On top of each crane post sits a part that carries the end of an I-beam with a 102 mm wide flange. The post is a 101.6 mm square tube, welded underneath, with its axis 82.5 mm in from the beam's end. Four M12 clamp bolts stand in a rectangle of 292 mm along the beam by 140 across, centred 108 mm inboard of the post's axis; two gussets below run inboard from the post. The part may reach 430 mm inboard of the axis before it shortens the trolley's run too much. It takes up to 34 kN down and a corner moment of 9.8 kNm, with 79 kN of clamping force. Quantity: 1,000 a year.

The clamped joint must not tip open under 9.8 kNm, and length along the beam is what helps. At 381 mm, the 79 kN of clamping acts 190 mm from the edge it would tip over, which holds 15 kNm. The outer edge is flush with the beam's end, and the inner edge reaches 298 mm inboard of the post's axis.

The width of 220 mm leaves 40 mm outside each bolt row, where the clamps can bear. The plate is 10 mm S355. Alone it would be far too weak for the moment, so it relies on the gussets below and acts as their top flange.

Outline and four 13.5 mm holes are laser cut together, so the bolt pattern stays true to the edges. The holes are wider than the plate is thick, which suits the laser.

The model, in build123d:

```python
"""Head plate. x runs along the beam; the origin is in the middle of the underside, 108 mm inboard of the post's axis."""

from build123d import *

THICK = 10
HEAD_L, HEAD_W, CORNER_R = 381, 220, 4
BOLT_GRID, BOLT_HOLE = (292, 140), 13.5  # M12 class 8.8 at 70 Nm

with BuildPart() as plate:
    with BuildSketch():
        RectangleRounded(HEAD_L, HEAD_W, CORNER_R)
    extrude(amount=THICK)
    with GridLocations(*BOLT_GRID, 2, 2):
        Hole(BOLT_HOLE / 2)

result = plate.part
```
